Staff push and pull a pool caddy by this piece, and a remote hangs from it on a strap. Quantity: 4,000 a year.

Datum: x from the middle, y rearward from the carried robot's centre, z from the floor. Below, it bolts between two uprights with M6 across at y 250, z 511 and 578; spacers there, hollowed for 25 mm tube, bear on it at x ±124.5. Higher up a cable fork bolts on outside, with the same spacers, at (y 296.5, z 743) and (y 310, z 771). A 16 mm crossbar joins its legs at about y 271, z 690.

The hand should hold it about 1 m up and well behind the uprights, so that feet clear the wheels. The total height may reach 1,150 mm. The fork carries 45 N of cable as far forward as y -45. Add 100 N from the hand. It works outdoors, wet.

The lower bolts lie on an upright line, and the fork's bolts on a line that leans back 26 degrees. One hoop with a knee at z 648 follows both and ends in a grip at z 994, y 419.

With 25 mm tube the legs' centres lie at x ±112, inside the spacers. The highest stress is at the upper frame bolt. A push of 100 N over 416 mm and the cable's 45 N over 295 mm add up to 54,900 N mm, or 27,440 for each leg. A 2 mm wall gives 770 mm³ and 36 MPa, where the aged tube yields at about 160 MPa. The margin is least at the crossbar, whose weld softens the legs to about 65 MPa. There 100 N over 304 mm and 45 N over 316 mm make 44,600 N mm, or 29 MPa in each leg, so it holds about twice over.

The 6.6 mm bolt holes run across, on the neutral axis of that bending, so they cost little strength. All bends have a 50 mm radius. The legs also have a 5 mm hole each in their front wall. These are spare: nothing is fastened there, and they can be left out. Aluminium 6063 is bent soft, aged, drilled in a jig, and powder-coated after the crossbar is welded in.

The part in CadQuery (millimetres):

```python
"""Upper loop."""

import math
import cadquery as cq

CLEAR_M6 = 6.6
TUBE_D = 25
TUBE_R = 50
TUBE_WALL = 2
RAIL_X = 145
INNER_X = 112
UPRIGHT_Y = 250
LOOP_FROM, KNEE_Z, LOOP_LEAN, LOOP_L, LOOP_BOLTS, LOOP_HOLE = 494, 648, 26, 385, (511, 578), 307
HANGER_BOLTS = (106, 137)


def polar(r, angle):
    return r * math.cos(math.radians(angle)), r * math.sin(math.radians(angle))


def mirrored(half):
    return half + [(-p[0], *p[1:]) for p in half[::-1] if p[0]]


def slant(s, x=INNER_X):
    """The point s up the leaning part of the upper loop."""
    z, y = polar(s, LOOP_LEAN)
    return (x, UPRIGHT_Y + y, KNEE_Z + z)


LOOP_PATH = mirrored([(INNER_X, UPRIGHT_Y, LOOP_FROM), slant(0), slant(LOOP_L)])
LOOP_HOLES = [(UPRIGHT_Y, z) for z in LOOP_BOLTS]
HANGER_HOLES = [slant(s)[1:] for s in HANGER_BOLTS]
LOOP_FACE = (0, *polar(1, 180 - LOOP_LEAN))  # out of the upper loop's front
SPARE_HOLE = 5


def bent(points, d, wall, radius):
    """Tube along a chain of corners, all bent to one radius."""
    corner = [cq.Vector(*p) for p in points]
    edges, at = [], corner[0]
    for a, b, c in zip(corner, corner[1:], corner[2:]):
        u, v = (b - a).normalized(), (c - b).normalized()
        cut = radius * math.tan(u.getAngle(v) / 2)
        edges += [cq.Edge.makeLine(at, b - u * cut), cq.Edge.makeTangentArc(b - u * cut, u, b + v * cut)]
        at = b + v * cut
    path = cq.Wire.assembleEdges([*edges, cq.Edge.makeLine(at, corner[-1])])
    start = cq.Plane(origin=points[0], normal=corner[1] - corner[0])
    return cq.Workplane(start).circle(d / 2).circle(d / 2 - wall).sweep(path)


cross_holes = (
    cq.Workplane("YZ")
    .pushPoints(LOOP_HOLES + HANGER_HOLES)
    .circle(CLEAR_M6 / 2)
    .extrude(RAIL_X + TUBE_D, both=True)
)

spare_holes = (
    cq.Workplane(cq.Plane(origin=slant(LOOP_HOLE, 0), xDir=(1, 0, 0), normal=LOOP_FACE))
    .pushPoints([(INNER_X, 0), (-INNER_X, 0)])
    .circle(SPARE_HOLE / 2)
    .extrude(TUBE_D)
)

loop = bent(LOOP_PATH, TUBE_D, TUBE_WALL, TUBE_R).cut(cross_holes).cut(spare_holes)

result = loop
```
